- One arm of a satellite's 435 MHz antenna: a quarter wave, 172 mm, with up to 15 more for trimming. It is stowed coiled and must straighten by itself.
- Datum: the circuit board's top, z 0, and the axis of the M2 screw that holds and feeds the arm.
- The screw's head is 3.8 wide; its nut sits under the board.
- The arm leaves through an upright slot, 0.6 wide, whose middle lies 4 beside the screw.
- A cover lies at z 4.0.
- Stowed, it coils about an upright axis in a round recess of 28 diameter.
- Whipping open, it bends back round a support of radius 10.
- About twenty releases on the ground, then one in orbit from -20 °C.
- Eight a year.

An arm that is its own spring needs no hinge, so I use hard 301 strip, 0.08 thick, standing on edge.

Thickness follows from the bends. Coiled at radius 14 it is strained by 0.04/14 = 0.29%, and round the support by 0.04/10 = 0.4%, about 760 MPa. Full-hard strip springs back from both. The coil pushes itself open with about 1.7 N mm.

The strip is 3 wide and stands from z 0.58 to 3.58, clear of board and cover. From the screw to the tip it measures 182, 10 over the quarter wave, because trimming can only shorten it. The tip's corners are rounded to 1.

At the root a foot, 6 wide and 7 long, is bent over flat onto the board, with an inside radius of 0.5, six times the thickness. Its 2.2 hole takes the screw, which also makes the contact.

The blank is laser-cut, bent once and blackened, all but the foot, which is masked and stays bare for the contact.

CAD program (build123d, mm):

```python
"""Antenna. A strip on edge that points to -y; its foot lies on the board at z = 0.
The middle of the strip's thickness is x = 0; the screw's axis stands at x = 4, y = 0."""

from build123d import *

CLEARANCE = {2: 2.2, 2.5: 2.7, 3: 3.2}  # ISO 273 fine
ANTENNA_REACH = 198  # from the satellite's middle to the tip
ANTENNA_W = 3
ANTENNA_T = 0.08  # strained 0.3% when coiled, 0.4% on its support
ANTENNA_TIP_R = 1
ANTENNA_ROOT_Y = -16  # the foot and its screw, from the satellite's middle; here they lie at y = 0
FOOT_W, FOOT_L = 6, 7
FOOT_BEND_R = 0.5
FOOT_SCREW_X = 4
DOWN = (Align.CENTER, Align.CENTER, Align.MAX)


def drill(d, depth):
    Cylinder(d / 2, depth, align=DOWN, mode=Mode.SUBTRACT)


def span(x0, x1, y0, y1, mode=Mode.ADD):
    """A rectangle between two pairs of sizes."""
    with Locations(((x0 + x1) / 2, (y0 + y1) / 2)):
        Rectangle(abs(x1 - x0), abs(y1 - y0), mode=mode)


bend = FOOT_BEND_R + ANTENNA_T
with BuildPart() as antenna:
    with BuildSketch(Plane.YZ) as strip:
        span(-ANTENNA_REACH - ANTENNA_ROOT_Y, FOOT_W / 2, bend, bend + ANTENNA_W)
        fillet(strip.vertices().group_by(Axis.X)[0], ANTENNA_TIP_R)
    extrude(amount=ANTENNA_T / 2, both=True)
    with BuildSketch(Plane.XZ):
        with Locations((bend - ANTENNA_T / 2, bend)):
            Circle(bend)
            Circle(FOOT_BEND_R, mode=Mode.SUBTRACT)
        span(-ANTENNA_T / 2, bend - ANTENNA_T / 2, 0, bend, Mode.INTERSECT)
        span(bend - ANTENNA_T / 2, FOOT_L, 0, ANTENNA_T)
    extrude(amount=FOOT_W / 2, both=True)
    with Locations((FOOT_SCREW_X, 0, ANTENNA_T)):
        drill(CLEARANCE[2], ANTENNA_T)

result = antenna.part
```
